- Closes the top of a servo motor and carries its brake. Datum: the face on the motor body, and the axis.
- Body: 86 mm square, bore 74 mm, M4 tie bolts at (±30, ±30), watertight joint.
- Bearing 6202 (15 x 35 x 11), lower face 3 mm below the datum. It must slide, under a spring washer 1 mm high.
- Brake on top: flat 76 mm seat, slips at 5 Nm. On a 65 mm circle, three M4 screws with 6 mm dowels at 60°, 180° and 300°, and two 3 mm pins at 0° and 120°.
- A release spring, 7.2 mm across, stands at (-36, +41.5).
- Front plane, 43 mm from the axis: two M4 screws from behind hold the drive at ±47.5 mm, 6 mm above the datum. The 7 mm motor cable leaves in the middle, held by two M3 at ±12.5 mm. An earth lug needs M4 on bare metal.
- 4,000 a year.

Bearing and washer stack to 12 mm from 3 mm below the datum, so they end at 9 mm. A 12 mm plate leaves a 3 mm roof over them. The 35 mm seat is a sliding fit, which lets the washer preload the shaft as it warms.

The top is faced flat for the brake. The hollows in the rim start 38 mm from the axis, at the edge of its seat: from 37 mm, in line with the body's bore, they would leave the seat 74 mm across on the four sides, 2 mm short. The dowel bores are 3.5 mm deep with the M4 threads below them, and bosses reach down into the motor so that these threads stay blind and keep water out. The tie bolts' heads sink 4 mm, flush with that face.

Two ears, 6 mm thick, reach out to the drive's screws at ±47.5 mm. A small lug at the rear edge carries the spring in a 3 mm pocket. The front is milled flat, which gives the cable's flange a sealing face and the earth lug bare metal.

So many bosses and hollows suit die-cast A380, cored to skins of about 3.5 mm and turned from both sides.

The part in build123d (millimetres):

```python
"""Rear shield."""

import math
from functools import cache
from build123d import *

PITCH = {3: 0.5, 4: 0.7, 5: 0.8, 6: 1.0, 8: 1.25, 12: 1.5, 16: 1.5}
TAP_DRILL = {3: 2.5, 4: 3.3, 5: 4.2, 6: 5.0, 8: 6.8, 12: 10.5, 16: 14.5}
CLEARANCE = {3: 3.4, 4: 4.5, 5: 5.5, 6: 6.6}
DRILL_POINT = 140
SIDES = (1, -1)
DRAFT, STOCK, LEAD_IN = 1.5, 0.5, 0.5  # die castings: draft, machining stock; chamfer of seats
B6202 = (15, 35, 11, 21.4)
OUTPUT_Z = 60
INPUT_Z = 62
FLANGE_WALL = 3.5
INPUT_H = 20
MOTOR_Z = OUTPUT_Z + INPUT_Z + INPUT_H
MOTOR_FLANGE_T = 10
MOTOR_W = 86
MOTOR_FLAT = 53
BODY_L = 100
BODY_BORE = 74
BODY_PILOT = 3
TIE = 30
BODY_GROOVE = (75, 79, 1.15)
SHIELD_T = 12
WAVE_GAP = 1
SHIELD_Z = MOTOR_FLANGE_T + BODY_L
TIE_SINK = (7.5, 4)
MOTOR_CABLE = 7
OUTLET_SCREWS = 25
MOTOR_EARTH_X = -25.5
BRAKE_D = 76
BRAKE_PCD = 65
SPACER_SEAT = 6
SPACER_DOWEL = 2.5
SEAT_RUN_ON = 1
SPRING_PIN, PIN_DEPTH = (3, 12), 7
SPRING_POCKET = (7.5, 16)
PIVOT_X = -14
YOKE_T = 3
YOKE_Y = 40
RETURN_ARM = 22
RETURN_POCKET = 3
RETURN_AT = (PIVOT_X - RETURN_ARM, YOKE_Y + YOKE_T / 2)
DRIVE_Z = 143
DEEP_DRAFT = 1
STAY_X = 47.5
STAY_H = MOTOR_Z + SHIELD_Z + SHIELD_T / 2 - DRIVE_Z
STAY_EAR = 6
STAY_SCREWS = [(s * STAY_X, STAY_H) for s in SIDES]


def polar(r, angle):
    return r * math.cos(math.radians(angle)), r * math.sin(math.radians(angle))


def circle_of(pcd, count, first=0):
    return [polar(pcd / 2, first + 360 * k / count) for k in range(count)]


def square_of(half, u=0, v=0):
    return [(u + a * half, v + b * half) for a, b in ((1, 1), (-1, 1), (-1, -1), (1, -1))]


def rect(u0, u1, v0, v1, radius=0):
    with BuildSketch() as shape:
        with Locations(((u0 + u1) / 2, (v0 + v1) / 2)):
            Rectangle(abs(u1 - u0), abs(v1 - v0))
        if radius:
            fillet(shape.vertices(), radius)
    return shape.sketch


def discs(d, spots=((0, 0),)):
    with BuildSketch() as shape:
        with Locations(*spots):
            Circle(d / 2)
    return shape.sketch


def outline(points, radius=0):
    area = sum(a[0] * b[1] - a[1] * b[0] for a, b in zip(points, [*points[1:], points[0]]))
    with BuildSketch() as shape:
        Polygon(points[0], *points[1:][::1 if area > 0 else -1], align=None)
        if radius:
            fillet(shape.vertices(), radius)
    return shape.sketch


def slots(width, length, spots=((0, 0),), angle=90):
    with BuildSketch() as shape:
        with Locations(*spots):
            SlotOverall(length, width, rotation=angle)
    return shape.sketch


def sectors(r0, r1, count, rib, first=0):
    """Ring pockets between radial ribs."""
    with BuildSketch() as shape:
        Circle(r1)
        Circle(r0, mode=Mode.SUBTRACT)
        with PolarLocations((r0 + r1) / 2, count, first):
            Rectangle(r1 - r0 + 4, rib, mode=Mode.SUBTRACT)
    return shape.sketch


def prism(sketches, axis, start, end, draft=0, mode=Mode.ADD, both=False):
    """Extrudes sketches (y, z for x; x, z for y; x, y for z) from start to end, narrowing by draft; both: on the other side too."""
    plane, way = {"x": (Plane.YZ, 1), "y": (Plane.XZ, -1), "z": (Plane.XY, 1)}[axis]
    faces = [face for sketch in (sketches if isinstance(sketches, list) else [sketches]) for face in sketch.faces()]
    solids = [solid for face in faces for solid in extrude(face, abs(end - start), (0, 0, 1), taper=draft, mode=Mode.PRIVATE).solids()]
    ways = (way, -way) if both else (way,)
    add([plane.offset(w * start) * (solid if w * (end - start) > 0 else solid.mirror(Plane.XY)) for w in ways for solid in solids], mode=mode)


def pocket(sketches, axis, start, end, draft=0, both=False):
    prism(sketches, axis, start, end, draft, Mode.SUBTRACT, both)


def turned(profile, axis="z", spots=((0, 0),), mode=Mode.ADD, ring=False):
    """Revolves a profile of (radius, height) about lines along the axis; unless it is a ring, it closes on the axis."""
    points = list(profile) if ring else [(0, profile[0][1])] * (profile[0][0] > 0) + list(profile) + [(0, profile[-1][1])] * (profile[-1][0] > 0)
    solid = revolve(Plane.XZ * outline(points).face(), Axis.Z, mode=Mode.PRIVATE)
    places = [{"x": Plane.YZ.shift_origin((0, u, v)), "y": Plane.ZX.shift_origin((u, 0, v)), "z": Plane.XY.shift_origin((u, v, 0))}[axis] for u, v in spots]
    add([place * solid for place in places], mode=mode)


def bored(profile, axis="z", spots=((0, 0),)):
    turned(profile, axis, spots, Mode.SUBTRACT)


def turned_off(contour, free_end):
    """Removes the stock between a turned contour and the free end."""
    turned([*contour, (contour[-1][0], free_end), (contour[0][0], free_end)], mode=Mode.SUBTRACT, ring=True)


def grooved(r0, r1, z0, z1):
    turned([(r0, z0), (r1, z0), (r1, z1), (r0, z1)], mode=Mode.SUBTRACT, ring=True)


def drill_depth(size, depth):
    return round(depth + 1.5 * PITCH[size] + 0.15, 1)


def point_of(d):
    return d / 2 / math.tan(math.radians(DRILL_POINT / 2))


def tapped(size, depth, axis, spots, face, way, flat=False):
    """Blind threads from a face, with the tap drill's run-on and its point, unless it is a flat one."""
    core, bottom = TAP_DRILL[size], drill_depth(size, depth)
    bored([(r, face + way * z) for r, z in ((size / 2, 0), (size / 2, depth), (core / 2, depth), (core / 2, bottom), (0, bottom + point_of(core) * (not flat)))], axis, spots)


def drilled(d, depth, axis, spots, face, way):
    """Blind holes from a face, with the drill's point."""
    bored([(d / 2, face), (d / 2, face + way * depth), (0, face + way * (depth + point_of(d)))], axis, spots)


def cored(d, axis, spots, mouth, end):
    """Holes left by tapered core pins."""
    bored([(d / 2, mouth), (d / 2 - abs(end - mouth) * math.tan(math.radians(DRAFT)), end)], axis, spots)


def seat(d, mouth, end):
    """The contour of a bore from its chamfered mouth to its end."""
    return [(d / 2 + LEAD_IN, mouth), (d / 2, mouth + math.copysign(LEAD_IN, end - mouth)), (d / 2, end)]


def pilot(d, tip, root):
    """The contour of a spigot from its chamfered tip to its root."""
    return [(d / 2 - LEAD_IN, tip), (d / 2, tip + math.copysign(LEAD_IN, root - tip)), (d / 2, root)]


BRAKE_TAP = 12
OUTLET_TAP = 6
OUTLET_DEPTH = 10
EARTH_TAP = 8


def motor_outline():
    """The motor's square with its cut corners."""
    return outline([point for x, y in square_of(1) for point in ((x * MOTOR_W / 2, y * MOTOR_FLAT / 2), (x * MOTOR_FLAT / 2, y * MOTOR_W / 2))[::x * y]], 1)


BRAKE_HOLES, PLATE_PINS = circle_of(BRAKE_PCD, 3, 60), circle_of(BRAKE_PCD, 3)[:2]
SHIELD_ROOF, SHIELD_REACH = B6202[2] + WAVE_GAP - BODY_PILOT, 69
SHIELD_UNDER = [(B6202[1] / 2 - 1, -BODY_PILOT), *pilot(BODY_BORE - 0.04, -BODY_PILOT, 0), (SHIELD_REACH, 0)]
SHIELD_BORE = [*seat(B6202[1], -BODY_PILOT, SHIELD_ROOF), (B6202[0] / 2 + 1, SHIELD_ROOF), (B6202[0] / 2 + 1, SHIELD_T + 0.4)]  # H7: the ring floats under its wave washer
SHIELD_STAYS = [(x, SHIELD_T / 2) for x, _ in STAY_SCREWS]
SHIELD_OUTLET, SHIELD_EARTH, OUTLET_HOLES = [(0, SHIELD_T / 2)], [(MOTOR_EARTH_X, SHIELD_T / 2)], [(s * OUTLET_SCREWS / 2, SHIELD_T / 2) for s in SIDES]
LUG_CORE, EARTH_CORE = (6, 11, [(RETURN_AT[0], RETURN_AT[1] - 2.5)]), (3.6, [(MOTOR_EARTH_X - 5.3, -39)])  # under the return spring's lug, and beside the earth screw


@cache
def shield_casting():
    with BuildPart() as shield:
        with BuildSketch() as plate:
            add(motor_outline())
            add(rect(-STAY_X - 4.5, STAY_X + 4.5, -MOTOR_W / 2 - STOCK - 0.2, STAY_EAR - MOTOR_W / 2, 0.5))
            fillet(plate.vertices().filter_by(lambda v: abs(v.Y - STAY_EAR + MOTOR_W / 2) < 0.01 and abs(v.X) < MOTOR_W / 2), 1)
            add(slots(12, 30, [(RETURN_AT[0], RETURN_AT[1] - 9)]))
        prism(plate.sketch, "z", -STOCK, SHIELD_T + STOCK, DEEP_DRAFT)
        turned([(37.3, -BODY_PILOT - STOCK), (37.5, 0)])
        with BuildSketch() as hollow:
            add([sectors(21, 33.8, 6, 3), discs(MOTOR_CABLE + 1, [(0, -31.5)])])  # with a bay where the leads turn out
            for x, y in BRAKE_HOLES + PLATE_PINS:
                add(slots(7.5, 16, [(BRAKE_PCD / 2 + 4.25, 0)], 0), rotation=math.degrees(math.atan2(y, x)), mode=Mode.SUBTRACT)
        with BuildSketch() as rim:
            offset(motor_outline(), -2.4)
            Circle(BRAKE_D / 2, mode=Mode.SUBTRACT)  # the brake's seat stays whole
            for diagonal in (45, -45):
                Rectangle(2 * MOTOR_W, 12, rotation=diagonal, mode=Mode.SUBTRACT)
            for spots, d in ((SHIELD_OUTLET, MOTOR_CABLE), (OUTLET_HOLES, 3), (SHIELD_EARTH, 5)):
                add([rect(x - d / 2 - 1.3, x + d / 2 + 1.3, -MOTOR_W, 0) for x, _ in spots], mode=Mode.SUBTRACT)
        pocket([rim.sketch, discs(*EARTH_CORE)], "z", SHIELD_T + STOCK, FLANGE_WALL, 2)
        pocket(slots(*LUG_CORE), "z", -STOCK, SHIELD_T - RETURN_POCKET - FLANGE_WALL, 2)
        pocket(hollow.sketch, "z", -BODY_PILOT - STOCK, SHIELD_T - FLANGE_WALL, 2)
        bored([(17.2, -BODY_PILOT - STOCK), (16.8, SHIELD_ROOF - STOCK), (8.1, SHIELD_ROOF - STOCK), (7.9, SHIELD_T + STOCK)])
        cored(4.1, "z", square_of(TIE), -STOCK, SHIELD_T + STOCK)
    return shield.part


@cache
def make_rear_shield():
    front = -MOTOR_W / 2
    with BuildPart() as shield:
        add(shield_casting())
        turned_off(SHIELD_UNDER, -BODY_PILOT - 2)
        bored(SHIELD_BORE)
        grooved(BODY_GROOVE[0] / 2, BODY_GROOVE[1] / 2, 0, BODY_GROOVE[2])
        # brake side
        pocket(discs(2 * MOTOR_W), "z", SHIELD_T, SHIELD_T + 1)
        pocket(discs(CLEARANCE[4], square_of(TIE)), "z", 0, SHIELD_T)
        pocket(discs(TIE_SINK[0], square_of(TIE)), "z", SHIELD_T, SHIELD_T - TIE_SINK[1])
        pocket(discs(SPRING_POCKET[0], [RETURN_AT]), "z", SHIELD_T, SHIELD_T - RETURN_POCKET)
        pocket(discs(SPACER_SEAT, BRAKE_HOLES), "z", SHIELD_T, SHIELD_T - SPACER_DOWEL - SEAT_RUN_ON)
        tapped(4, BRAKE_TAP, "z", BRAKE_HOLES, SHIELD_T, -1)
        drilled(SPRING_PIN[0], PIN_DEPTH, "z", PLATE_PINS, SHIELD_T, -1)
        # front
        pocket(rect(-MOTOR_W, MOTOR_W, -MOTOR_W, front), "z", 0, SHIELD_T)
        pocket(discs(CLEARANCE[4], SHIELD_STAYS), "y", front, front + STAY_EAR)
        drilled(MOTOR_CABLE, OUTLET_DEPTH, "y", SHIELD_OUTLET, front, 1)
        tapped(3, OUTLET_TAP, "y", OUTLET_HOLES, front, 1)
        tapped(4, EARTH_TAP, "y", SHIELD_EARTH, front, 1)
    return shield.part


result = make_rear_shield()
```
